- Closes each end of a drone's centre wing, over a foam core, and keeps the section true where the outer wing meets it.
- Datum: chord line; x forward, z up; mm.
- Skins' inner faces: nose at x 184; z 29 and −19 at x 125; z 34 and −17 at x 70. Behind that they run straight from (−68, 24) and (83, −18) to a shared edge at (−219, 0).
- Main tube, 38.1 diameter, at (70, 5.5); rear tube, 16, at (−85, 6.5). They carry the bending.
- Electrical socket, 26 × 10, at (−48, 7).
- Skins see up to 1.2 kPa of air load.
- Quantity: 80 a year.

The tubes take the bending, so the rib only holds skins, tubes and socket in place. That suits 3 mm birch plywood, cut by laser in one pass and bonded with epoxy.

The outline lies 0.05 mm inside the skins for the glue line. It stops 15 mm short of the trailing edge, where the section gets too thin for wood to be of use.

The tube holes have 0.1 mm of glue all round, at 38.3 and 16.2 mm. Under the main tube about 3.6 mm of wood remains, the narrowest place beside any hole. The socket's window is 26.1 × 10.1 mm.

Two round holes save mass where nothing passes: 34 mm ahead of the main tube and 32 mm behind it. Each leaves about 7 mm of wood to the skins above and below. The rib is flat and has no handed features, so one drawing serves both ends.

The model, in build123d:

```python
"""Centre rib, drawn flat: x runs forward from the brief's origin, y is the brief's z, and the thickness lies along z."""

import math
from functools import cache
from build123d import *

GLUE = 0.1
UPPER = [(0, 0), (0, 0.045), (0.12, 0.095), (0.375, 0.1), (0.625, 0.06)]
LOWER = [(0, 0), (0, -0.025), (0.04, -0.05), (0.15, -0.051), (0.25, -0.045)]
BREAK_Y = 615
ROOT_LE = 184
ROOT_CHORD = 403
SPAR_AT, REAR_SPAR_AT = (70, 5.5), (-85, 6.5)
CENTRE_SPAR, CENTRE_REAR_SPAR = (38.1, 1.4, -BREAK_Y, BREAK_Y), (16, 1.8, -BREAK_Y, BREAK_Y)
RIB_T = 3
WAY_AT = (-5, 6)
PLUG_AT = (-48, 7)
PLUG_SIZE = (26, 10)


def curve(*points):
    return Edge.make_line(*points) if len(points) == 2 else Edge.make_bezier(*points)


def on_curve(points, value, along):
    """The other coordinate of a Bezier curve, where the coordinate along (0 or 1) has that value."""
    n, low, high = len(points) - 1, 0, 1
    for _ in range(40):
        t = (low + high) / 2
        spot = [sum(math.comb(n, k) * t ** k * (1 - t) ** (n - k) * p[i] for k, p in enumerate(points)) for i in (0, 1)]
        low, high = (t, high) if (spot[along] < value) == (points[-1][along] > points[0][along]) else (low, t)
    return spot[1 - along]


def foil_points(shape, lead, chord, grow=0.0):
    """Bezier points of a wing surface's nose, and the end of its straight run, grown outward."""
    side, (share, high) = math.copysign(1, shape[-1][1]), shape[-1]
    lean = math.atan2(abs(high), 1 - share)
    out = [(1, 0), (1, 0.65), (0.15, 1.05), *[(-math.sin(lean), math.cos(lean))] * 3]
    return [(lead - u * chord + grow * a, v * chord + side * grow * b) for (u, v), (a, b) in zip([*shape, (1, 0)], out)]


def foil_z(shape, x, lead, chord, grow=0.0):
    *nose, edge = foil_points(shape, lead, chord, grow)
    return on_curve(nose if x > nose[-1][0] else [nose[-1], edge], x, 0)


def foil(lead, chord, grow=0.0, short=0.0):
    """A whole wing section in the xy plane; short cuts its trailing edge off."""
    sides = []
    for shape in (UPPER, LOWER):
        *nose, edge = [Vector(p) for p in foil_points(shape, lead, chord, grow)]
        sides.append((nose, edge + (nose[-1] - edge) * (short / (nose[-1].X - edge.X))))
    (top, a), (bottom, b) = sides
    return Wire([curve(*top), curve(top[-1], a), curve(a, b), curve(b, bottom[-1]), curve(*bottom[::-1])])


def holes(d, points):
    """Round holes in the sketch that is being drawn."""
    with Locations(*points):
        Circle(d / 2, mode=Mode.SUBTRACT)


def window(middle, size, radius):
    with Locations(middle):
        RectangleRounded(*size, radius, mode=Mode.SUBTRACT)


def lightening(x, lead, chord):
    """A hole on the section's middle line, in the rib that is being drawn."""
    top, bottom = (foil_z(shape, x, lead, chord) for shape in (UPPER, LOWER))
    holes(round(top - bottom - 14), [(x, (top + bottom) / 2)])


@cache
def make_centre_rib():
    with BuildPart() as rib:
        with BuildSketch():
            add(Face(foil(ROOT_LE, ROOT_CHORD, -GLUE / 2, 15)))
            holes(CENTRE_SPAR[0] + 2 * GLUE, [SPAR_AT])
            holes(CENTRE_REAR_SPAR[0] + 2 * GLUE, [REAR_SPAR_AT])
            lightening(WAY_AT[0] + 10, ROOT_LE, ROOT_CHORD)
            window(PLUG_AT, [size + GLUE for size in PLUG_SIZE], 1)
            lightening(SPAR_AT[0] + 55, ROOT_LE, ROOT_CHORD)
        extrude(amount=RIB_T)
    return rib.part


result = make_centre_rib()
```
